This is the top and front of a 1U rack frame. Other frames sit directly above, so it must come off forwards, by hand.

Datum: x from mid-width, y from the front face, z from the case's underside; bare metal, in mm.
- Side walls: inner faces 428 apart, outer 430. Flanges on top reach in to x ±205, from z 41.3 to 42.3, starting at y 9. The walls' front ends, at y 1, are the stop.
- Rear lip: 360 wide, y 292 to 305, underside z 41.8. A small shelf below it has its top at z 39. The cover's rear end must be held there.
- Rear wall: inner face y 304.
- Bought captive M3 screw at x 0, z 8; its collar is flared into a 6.4 hole in 1 mm sheet.
- Mounting ears stand outside the walls.
- Height with coats at most 43.65.
- 3,000 a year.

With no headroom, the rear has to be held by something that slides free. So the top ends in a tongue that runs under the flanges and the lip.

The cover is 1 mm steel DC01, punched on a turret, joggled and folded on the brake, then powder coated. Its top ends at z 43.3; four coats of 0.07 mm in the stack make 43.58.

A 2.7 mm step at 30 degrees lowers the tongue to z 39.6 to 40.6, which leaves 0.7 mm below the flanges and 0.6 mm above the shelf. The step's neck is 408 mm wide, to pass between the flanges. The tongue is 426.6 mm wide, with 0.7 mm play to each wall, and its corners are cut by 5 mm to find the way in. It ends at y 303, so 11 mm of pull frees it from the lip.

The top is 429 mm wide and passes between the ears. One hole near the front's lower edge takes the captive screw.

The part in FreeCAD (millimetres):

```python
"""Cover."""

from math import radians, tan

import FreeCAD as App
import Part
from FreeCAD import Vector

T = 1
CORNER = 3
EDGE_BREAK = 0.2  # base and cover, too large to tumble, are brushed flat before folding
WIDTH = 430
WALL_H = 42.3
HEIGHT = WALL_H + T
FLANGE = 10
COVER_W, COVER_D, TONGUE_END = WIDTH - 1, 287.5, 303  # it passes between the ears
SIDE_PLAY = 0.7
LIFT_PLAY = 0.7
LEAD_IN = 5
STEP = 2 * T + LIFT_PLAY
JOGGLE = 30  # degrees; a gentle step, which clears the brake's die
NECK_W, TONGUE_W = WIDTH - 2 * (FLANGE + T), WIDTH - 2 * (T + SIDE_PLAY)
JOGGLE_Y = COVER_D + 1.5 * T * tan(radians(JOGGLE / 2))
JOGGLE_END = JOGGLE_Y + STEP / tan(radians(JOGGLE))
TONGUE_Y = JOGGLE_END + T
KNOB_Z = 8
SHANK_D = 6.4


def cut_edges(part, shortest):
    """The edges of a thin blank's outline, windows and slots, on both sides of the sheet."""
    rims = [
        face for face in part.Faces
        if isinstance(face.Surface, Part.Plane) and 2 * face.Area < T * face.OuterWire.Length
    ]
    return [
        edge for face in rims for edge in face.Edges
        if isinstance(edge.Curve, (Part.Line, Part.LineSegment)) and edge.Length > shortest
    ]


def bends(part, *points):
    """The edges across the sheet whose middles lie at these (y, z) points."""
    middles = [Vector(0, y, z) for y, z in points]
    return [
        edge for edge in part.Edges
        if any(edge.CenterOfMass.distanceToPoint(middle) < 1e-4 for middle in middles)
    ]


def prism(points, direction):
    """Extrudes the polygon through these points."""
    return Part.Face(Part.makePolygon(points + points[:1])).extrude(direction)


m = T / 2
top = HEIGHT - m
profile = [(0, 0), (0, HEIGHT), (COVER_D, HEIGHT), (COVER_D, WALL_H), (T, WALL_H), (T, 0)]
cover = prism([Vector(-COVER_W / 2, y, z) for y, z in profile], Vector(COVER_W, 0, 0))
cover = cover.makeFillet(2 * T, bends(cover, (0, HEIGHT)))
cover = cover.makeFillet(T, bends(cover, (T, WALL_H)))
# Only the edges at the sheet's four corners are as long as it is thick
cover = cover.makeFillet(CORNER, [edge for edge in cover.Edges if abs(edge.Length - T) < 1e-4])

# The neck steps down between the flanges; the tongue goes under them, and under the lip
low = top - STEP
miter = m * tan(radians(JOGGLE / 2))
upper = [(JOGGLE_Y + miter, top + m), (JOGGLE_END + miter, low + m)]
lower = [(JOGGLE_Y - miter, top - m), (JOGGLE_END - miter, low - m)]
profile = [
    (COVER_D - T, top + m), *upper, (TONGUE_Y, low + m),
    (TONGUE_Y, low - m), lower[1], lower[0], (COVER_D - T, top - m),
]
neck = prism([Vector(-NECK_W / 2, y, z) for y, z in profile], Vector(NECK_W, 0, 0))
neck = neck.makeFillet(2 * T, bends(neck, upper[0], lower[1]))
neck = neck.makeFillet(T, bends(neck, upper[1], lower[0]))

side = TONGUE_W / 2
outline = [
    (-side, TONGUE_Y), (side, TONGUE_Y), (side, TONGUE_END - LEAD_IN),
    (side - LEAD_IN, TONGUE_END), (LEAD_IN - side, TONGUE_END), (-side, TONGUE_END - LEAD_IN),
]
tongue = prism([Vector(x, y, low - m) for x, y in outline], Vector(0, 0, T))
shank_hole = Part.makeCylinder(SHANK_D / 2, T, Vector(0, 0, KNOB_Z), Vector(0, 1, 0))

cover = cover.fuse(neck).fuse(tongue).cut(shank_hole).removeSplitter()
result = cover.makeChamfer(EDGE_BREAK, cut_edges(cover, 2 * CORNER))
Part.show(result)
```
